Top plate of a small classroom robot car; it carries a turning sensor head and the pupils' add-ons. 3,000 a year, indoor use.

Datum: x from the centre line, y rearward from the front axle.

- Rests on two walls, |x| 29.5 to 34. Each has a 45 x 4.5 mm tab rising 4.5 mm, centred on y = 43, and takes M3 screws at |x| = 31.75, y = 15.5 and 70.5.
- Head axis at y = 16: its horn has M2 holes at x = ±13, and a 4 mm screw head below its centre. The head turns 90° each way and sweeps 41 mm round its axis; accessories on the front row have 8.5 mm of height under it, but only 6.1 mm behind y = -10, where its screw heads pass.
- Tyres, 66 mm diameter: axles at y = 0 and 91, 26.5 mm below the deck's underside; inner faces at |x| = 55.5.
- Rear motors rise past the deck beyond |x| = 34 from y = 79.8; their leads pass at |x| = 31 to 32.
- Plugs, |x| up to 22, y 39 to 77, rise 0.7 to 9.2 mm past the deck's underside and need access from above. A Wi-Fi module, x = 10 to 25, y 32 to 57, rises 2.8 mm past it.
- M3 accessories front, rear and at both sides; 200 g anywhere.

The outline follows the obstacles. Wings reach 65.5 mm each side between the tyres, starting at y = 23, where the front tyre is 3.3 mm away at the height of the underside. Behind y = 78 the plate narrows to 58 mm, to pass the motors and their leads.

It is laser-cut from 4.5 mm acrylic, so the walls' tabs finish flush. A 59 x 56 mm opening uncovers the plugs and clears the Wi-Fi module. Its rear corners are cut, which leaves 3 mm of web beside the rear screws and a neck about 7 mm wide each side. With 2 N at one corner of the tail, the nearer neck sees about 2 MPa.

Accessory rows have 3.2 mm holes at 22 mm pitch with slots between. The 1.15 mm webs there are weak, but with the tail's edge at y = 99.5 the weakest point would be the strip behind each slot of the rear row, 1.4 mm wide and 13 mm long. A 200 g accessory pulls rearward with 2 N when the car is stood on its tail: on a screw in mid-slot that is 2 x 13.3 / 8 = 3.3 N mm, or about 2 MPa in such a strip, less than the 5 to 10 MPa that acrylic should carry for long. A knock of 10 N would put about 11 MPa in it for a moment, but a pupil's tug of some 60 N would reach the 70 MPa or so at which acrylic breaks. So the edge lies 3 mm further back, at y = 102.5, which costs next to nothing: the strip is 4.4 mm wide and sees about 7 MPa from the same tug. The tail still clears the motors and their leads, and the neck stays at about 2 MPa. A 5 mm hole clears the horn's centre screw, and the two 2.4 mm horn holes are drilled after cutting. There is also a 75 x 14.5 mm window at the front.

The model, in CadQuery:

```python
"""Deck."""

import cadquery as cq

PAN_Y = 16
SIDES = (-1, 1)
PLATE, PLAY = 4.5, 0.4  # extruded acrylic to ISO 7823-2, 4.3 to 4.7 thick; play of a tab in its slot
M3_HOLE = 3.2
M3_FREE, M2_FREE = 3.4, 2.4  # ISO 273 medium, for the screws into the walls and those of the horn
WALL_OUT = 34
WALL_IN, WALL_MID = WALL_OUT - PLATE, WALL_OUT - PLATE / 2
DECK_HALF = [(34, -18.5), (50, -2.5), (50, 20), (53, 23), (62.5, 23), (65.5, 26), (65.5, 63), (62.5, 66), (51.5, 66),
             (48.5, 69), (48.5, 78), (29, 78), (29, 100), (26.5, 102.5)]  # the tail's edge leaves 4.4 mm behind the rear row's slots
WINDOW_HALF = [(32, -9), (37.5, -3.5), (37.5, 0), (32, 5.5)]
ROW_PITCH, ROW_HOLE, ROW_SLOT = 22, M3_HOLE, 16.5
ROW_FRONT_Y, ROW_REAR_Y, ROW_SIDE, ROW_WING = -13.5, 96.5, (42.5, 34), (61, 45)
DECK_TAB_Y, DECK_TAB, DECK_SCREWS = 43, 45, 55  # middle and length of the wall's tab; spacing of its two screws
DECK_SCREW_YS = (DECK_TAB_Y - DECK_SCREWS / 2, DECK_TAB_Y + DECK_SCREWS / 2)
DECK_NOTCH_YS = (DECK_TAB_Y - (DECK_TAB + PLAY) / 2, DECK_TAB_Y + (DECK_TAB + PLAY) / 2)
OPENING_HALF = [(WALL_IN, 27), (WALL_IN, DECK_NOTCH_YS[1]), (16, 83)]  # the cut corner starts at the tab's end and leaves 3 mm beside the screw
HORN_SCREW_X = 13


def mirrored(half):
    """The whole outline of a symmetric plate from its +x half."""
    return [*half, *[(-x, y) for x, y in reversed(half)]]


def accessory_row(slots):
    """Holes with a slot between each two, along x."""
    return (
        cq.Workplane("XY")
        .rarray(ROW_PITCH, ROW_PITCH, slots + 1, 1)
        .circle(ROW_HOLE / 2)
        .rarray(ROW_PITCH, ROW_PITCH, slots, 1)
        .slot2D(ROW_SLOT, ROW_HOLE)
        .extrude(PLATE)
    )


deck = (
    cq.Workplane("XY")
    .polyline(mirrored(DECK_HALF)).close()
    .polyline(mirrored(OPENING_HALF)).close()
    .polyline(mirrored(WINDOW_HALF)).close()
    .extrude(PLATE)
    .pushPoints([(side * (WALL_IN + WALL_OUT + PLAY) / 2, DECK_TAB_Y) for side in SIDES])
    .rect(PLATE + PLAY, DECK_TAB + PLAY)
    .cutBlind(PLATE)
    .pushPoints([(side * WALL_MID, y) for side in SIDES for y in DECK_SCREW_YS])
    .circle(M3_FREE / 2)
    .cutBlind(PLATE)
    .pushPoints([(0, PAN_Y)])
    .circle(2.5)  # for the head of the horn's centre screw
    .cutBlind(PLATE)
    .pushPoints([(side * HORN_SCREW_X, PAN_Y) for side in SIDES])
    .circle(M2_FREE / 2)
    .cutBlind(PLATE)
)

for side in SIDES:
    for (x, y), slots in ((ROW_SIDE, 2), (ROW_WING, 1)):
        row = accessory_row(slots).rotate((0, 0, 0), (0, 0, 1), 90)
        deck = deck.cut(row.translate((side * x, y, 0)))
for y in (ROW_FRONT_Y, ROW_REAR_Y):
    deck = deck.cut(accessory_row(2).translate((0, y, 0)))

result = deck
```
